A router's tables run on four box beams that stick out at the front, at knee height, where people load. The front end of each beam is open and needs closing.

- The beam is 200 wide, 300 high, with a 10 wall and outside corners of 20 radius.
- Its end is sawn 15° off square with the top overhanging, so the sloping face is 310.6 tall and its opening 180 x 289.9.
- Keep out chips and dust for the life of the machine.
- Nothing may stand out past the beam's sides, and no edge may cut a hand or a leg.
- The beam is vented at its other end and painted after closing.
- 120 a year.

The cap only has to cover a hole and survive knocks, so it is a flat 6 mm S235 plate, laser-cut and welded on. The beam is steel and gets painted anyway, so a weld seals it with no screws or gasket.

I make it 188 wide and 298.6 tall. That is 6 short of the sloping face all round, which leaves a ledge for the weld, yet it still laps the opening by about 4 at each end and 4 at each side. A plate of the beam's full 200 width has no ledge at its sides, so the bead there either stands out past the beam or is ground down to a thin seal. The corners have 15 radius, so they stay inside the tube's own rounded corners. Both faces have their edges broken 0.3 by grinding, because this plate faces the person loading. The beam's own sawn edge stays bare outside the weld and is sharp as drawn, so it must be broken 0.3 all round too, before painting. It needs no vent hole, as the far end has one.

The model, in CadQuery:

```python
"""Way cap."""

import math
import cadquery as cq

BREAK = 0.3  # chamfer on cut edges that a hand meets
WAY = (200, 300, 10)
WAY_MITRE = 15
WAY_CAP = 6


def break_edges(piece, across="Z"):
    """Chamfers the cut edges on both faces of a plate, or at both ends of a tube."""
    return piece.faces(f"<{across} or >{across}").edges().chamfer(BREAK)


def mitre_cap(section, angle, thick):
    # Short of the sawn face by its own thickness all round, as a ledge for the weld
    wide = section[0] - 2 * thick
    high = section[1] / math.cos(math.radians(angle)) - 2 * thick
    return (
        cq.Workplane("XY")
        .rect(wide, high)
        .extrude(thick)
        .edges("|Z")
        .fillet(1.5 * section[2])
    )


result = break_edges(mitre_cap(WAY, WAY_MITRE, WAY_CAP))
```
